- Floor plate under the pedestal of a 160 kg pick-and-place arm.
- Datum: centre of the pedestal, at floor level.
- Floor: four M16 anchors at (±210, ±210) mm.
- Above: a steel tube, 250 x 250 mm outside, 6 mm wall, 12 mm corner radius, centred and joined for good.
- Inside the tube, two earth lugs are screwed down with M6 at (-48, 90) and (90, 48), under 18 mm washers.
- Load: an overturning moment of 2.5 kN·m in any direction, when the arm runs into a stop.
- Floor space: 600 x 600 mm.
- Dry factory floor; people walk past the edges.
- 50 a year.

The plate carries the tube's moment out to the anchors in bending. Over the diagonal, one anchor pulls with 2,500 / 0.594 = 4.2 kN. It lies 125 mm from the tube's corner, where the plate is about 360 mm wide. At 15 mm thickness that gives 526,000 / 13,600 = 39 MPa, far below the 235 MPa of S235, which also welds well to the tube.

The outline is 500 mm square and laser cut. Its 40 mm corners are concentric with the anchors and leave 31 mm of steel round each 18 mm hole. The two M6 threads go right through. The centre has a 180 mm opening, and the earth washers keep 3 mm from its edge. The top edges are broken by 0.5 mm for hands and shoes.

The model, in build123d:

```python
"""Foot plate."""

from build123d import *

CLEAR = {3: 3.4, 4: 4.5, 5: 5.5, 6: 6.6, 8: 9.0, 10: 11.0, 12: 13.5, 16: 18.0}
BREAK = 0.5  # chamfer of the cut edges that a hand meets


def square(half):
    return [(half, half), (-half, half), (-half, -half), (half, -half)]


FOOT_W, FOOT_T, FOOT_R, FOOT_HOLE_D = 500, 15, 40, 180
ANCHOR_HOLES = square(210)  # for M16 anchors
FOOT_EARTHS = [(-48, 90), (90, 48)]
DOWN = (Align.CENTER, Align.CENTER, Align.MAX)


def top(z):
    """A face that looks up."""
    return Pos(0, 0, z)


def under(z):
    """A face that looks down."""
    return Pos(0, 0, z) * Rot(180, 0, 0)


def spots(points, z, flip=False):
    return [Pos(x, y) * (under(z) if flip else top(z)) for x, y in points]


def hole(places, d, depth, lead=0.0):
    with Locations(*places):
        Cylinder(d / 2, depth, align=DOWN, mode=Mode.SUBTRACT)
        if lead:
            Cone(d / 2 - lead, d / 2 + lead, 2 * lead, align=DOWN, mode=Mode.SUBTRACT)


def foot_outline():
    with BuildSketch() as s:
        RectangleRounded(FOOT_W, FOOT_W, FOOT_R)
        Circle(FOOT_HOLE_D / 2, mode=Mode.SUBTRACT)
        with Locations(*ANCHOR_HOLES):
            Circle(CLEAR[16] / 2, mode=Mode.SUBTRACT)
    return s.sketch


with BuildPart() as p:
    extrude(foot_outline(), FOOT_T)
    chamfer(p.edges().group_by(Axis.Z)[-1], BREAK)
    hole(spots(FOOT_EARTHS, FOOT_T), 6, FOOT_T)

result = p.part
```
